On a 24 kV outdoor isolator, this part takes 630 A, with fault peaks of 50 kA, from a fixed horizontal conductor into a swinging knife, and also carries the knife's hinge. The conductor ends in a plain seat 17.95 mm in diameter, which stands 17 mm out of a nut's face; measured from that face and the conductor's axis, the hinge lies 32.6 mm forward and 20.6 mm up. The knife is two copper bars, 5 x 30 mm and 12 mm apart, on an 11.95 mm pivot sleeve; springs squeeze them inwards with 300 N, their heels sweep a radius of 17.1 mm, they swing up 60 degrees from 29 degrees below level, and their far ends must be set sideways to a jaw 348 mm from the hinge at assembly, on 1,800 blocks a year.

The block has to grip a round bar, offer two flat contact faces, and let the knife be aligned. A slit clamp with a tongue does all three. Turning the block by one degree on the conductor moves the knife 2.6 mm sideways at its jaw, so the clamp is tightened last, with the knife shut.

The bore is 18 mm wide and 18 deep. A 1.5 mm slit runs up into it from below, and an M8 bolt 16 mm under the axis closes it.

The tongue is milled to 12 mm, the gap between the bars. Where it leaves the clamp it is about 32 mm wide, less the slit's end, so it runs at 630/370 = 1.7 A/mm². The clamp is 26 mm wide and would catch the bars' heels, so its upper front corner is bevelled and clears them by about 1 mm.

Copper ETP is hot-pressed, as 1,800 a year pay for dies. Only the working faces are machined. Thick silver bears the knife's wiping.

CAD program (CadQuery, mm):

```python
"""Hinge block. A slit clamp on the conductor's end, with the tongue on which the knife turns.

x = 0 is the nut's face, and y = z = 0 the conductor's axis; forward is -x, up is +y, and z runs across.
"""

from math import atan2, cos, degrees, dist, radians, sin, tan
import cadquery as cq


def polar(r, angle, at=(0, 0)):
    return (at[0] + r * cos(radians(angle)), at[1] + r * sin(radians(angle)))


def beside(at, angle, along, left):
    """The point so far along a direction, and so far to its left."""
    return polar(left, angle + 90, polar(along, angle, at))


def heading(a, b):
    return degrees(atan2(b[1] - a[1], b[0] - a[0])) % 360


FORGE_STOCK, FORGE_DRAFT, FORGE_FILLET, FORGE_EDGE = 1, 3, 3, 1.5  # of the hot-pressed copper pieces
CONDUCTOR_Z = 620
CONDUCTOR_SEAT_D = 18
CONDUCTOR_SEAT_L = 17
CT_Y = -147
CT_L = 116
CT_STEPS, CT_STEP_L = (72, 64, 55), 6
CT_ALL = CT_L + len(CT_STEPS) * CT_STEP_L
CT_NUT_T = 8
HINGE_BLOCK_Y, HINGE_BLOCK_L, HINGE_BLOCK_W, HINGE_SLIT, HINGE_SLIT_TOP, CLAMP_BOLT_DROP = CT_Y - CT_ALL - CT_NUT_T, 20, 26, 1.5, 7, 16
HINGE_BLOCK_LOW, HINGE_BLOCK_TOP, HINGE_BLOCK_BEVEL = -26, 15, (6, 8)  # from the conductor's axis; the bevel clears the knife's heel
TONGUE_HALF, TONGUE_EAR, TONGUE_R = 14, 21, 13  # about the knife's hinge; the ear stands out behind the bars
LEAN = 29  # degrees from level, of the shut knife and of the isolator frame's beam below it, from whose edge the hinge is set out
BEAM_EDGE = (-493, 166)


def slope(up, out):
    """A place so far up the beam's slope, and so far out from it."""
    return beside(BEAM_EDGE, LEAN, up, out)


KNIFE_OUT = 332
KNIFE_GAP = 12
KNIFE_PIVOT_D = 12
KNIFE_HINGE_UP = 380
KNIFE_HINGE = slope(KNIFE_HINGE_UP, KNIFE_OUT)
FAR = 600


def outline(corners, z=0):
    """A closed outline at a height, through corners (x, y) or (x, y, radius)."""
    sketch = cq.Workplane("XY", origin=(0, 0, z))
    go = sketch.moveTo
    for before, here, after in zip([corners[-1], *corners], corners, [*corners[1:], corners[0]]):
        p = cq.Vector(*here[:2])
        if len(here) < 3:
            sketch = go(p.x, p.y)
        else:
            r = here[2]
            a, b = (cq.Vector(*before[:2]) - p).normalized(), (cq.Vector(*after[:2]) - p).normalized()
            half = a.getAngle(b) / 2
            start, end = p + a * (r / tan(half)), p + b * (r / tan(half))
            middle = p + (a + b).normalized() * (r / sin(half) - r)
            sketch = go(start.x, start.y).threePointArc((middle.x, middle.y), (end.x, end.y))
        go = sketch.lineTo
    return sketch.close()


TONGUE_PIVOT = (KNIFE_HINGE[0] - HINGE_BLOCK_Y, KNIFE_HINGE[1] - CONDUCTOR_Z)
TONGUE_SHOULDER = [(-HINGE_BLOCK_L, HINGE_BLOCK_TOP - HINGE_BLOCK_BEVEL[1]), (HINGE_BLOCK_BEVEL[0] - HINGE_BLOCK_L, HINGE_BLOCK_TOP)]


def on_shoulder(along, out=0):
    """A place along the hinge block's bevel, and so far out from it towards the knife."""
    return beside(TONGUE_SHOULDER[0], heading(*TONGUE_SHOULDER), along, out)


def hinge_block_forging():
    """The dies part on z = 0, and press the tongue thinner than the clamp."""
    half, face = HINGE_BLOCK_W / 2 + FORGE_STOCK, KNIFE_GAP / 2 + FORGE_STOCK
    crown = [(*beside(TONGUE_PIVOT, LEAN, along, s * TONGUE_HALF), TONGUE_R) for along, s in ((TONGUE_EAR, 1), (-TONGUE_HALF, 1), (-TONGUE_HALF, -1))]
    shape = outline([(0, HINGE_BLOCK_LOW, FORGE_FILLET), (0, TONGUE_PIVOT[1], TONGUE_R), *crown, (-HINGE_BLOCK_L, 0, 6.5), (-HINGE_BLOCK_L, HINGE_BLOCK_LOW, FORGE_FILLET)])
    knee = on_shoulder(dist(*TONGUE_SHOULDER), FORGE_STOCK)
    relief = (
        outline([on_shoulder(-60, FORGE_STOCK), (*knee, FORGE_FILLET), (20, knee[1]), (20, 60), (-60, 60)], face)
        .extrude(half, taper=-FORGE_DRAFT)
        .faces("<Z").edges().fillet(FORGE_FILLET)
    )
    return (
        shape.extrude(half, taper=FORGE_DRAFT)
        .faces(">Z").edges().fillet(FORGE_EDGE + 0.5)
        .cut(relief)
        .mirror("XY", union=True)
    )


beyond = outline([on_shoulder(-60), on_shoulder(60), on_shoulder(60, 60), on_shoulder(-60, 60)], KNIFE_GAP / 2).extrude(HINGE_BLOCK_W - KNIFE_GAP / 2)
seat = cq.Workplane("YZ", origin=(-CONDUCTOR_SEAT_L - 1, 0, 0)).circle(CONDUCTOR_SEAT_D / 2).extrude(CONDUCTOR_SEAT_L + 2)
slit = cq.Workplane("XY", origin=(0, HINGE_SLIT_TOP - FAR / 2, 0)).box(FAR, FAR, HINGE_SLIT)
pivot_hole = cq.Workplane("XY").moveTo(*TONGUE_PIVOT).circle(KNIFE_PIVOT_D / 2).extrude(HINGE_BLOCK_W, both=True)
bolt_hole = cq.Workplane("XY").moveTo(-HINGE_BLOCK_L / 2, -CLAMP_BOLT_DROP).circle(8.5 / 2).extrude(HINGE_BLOCK_W, both=True)

block = (
    hinge_block_forging()
    .intersect(cq.Workplane("XY").box(FAR, FAR, HINGE_BLOCK_W))
    .cut(beyond)
    .cut(beyond.mirror("XY"))
    .cut(seat)
    .cut(slit)
    .cut(pivot_hole)
    .cut(bolt_hole)
)

result = block
```
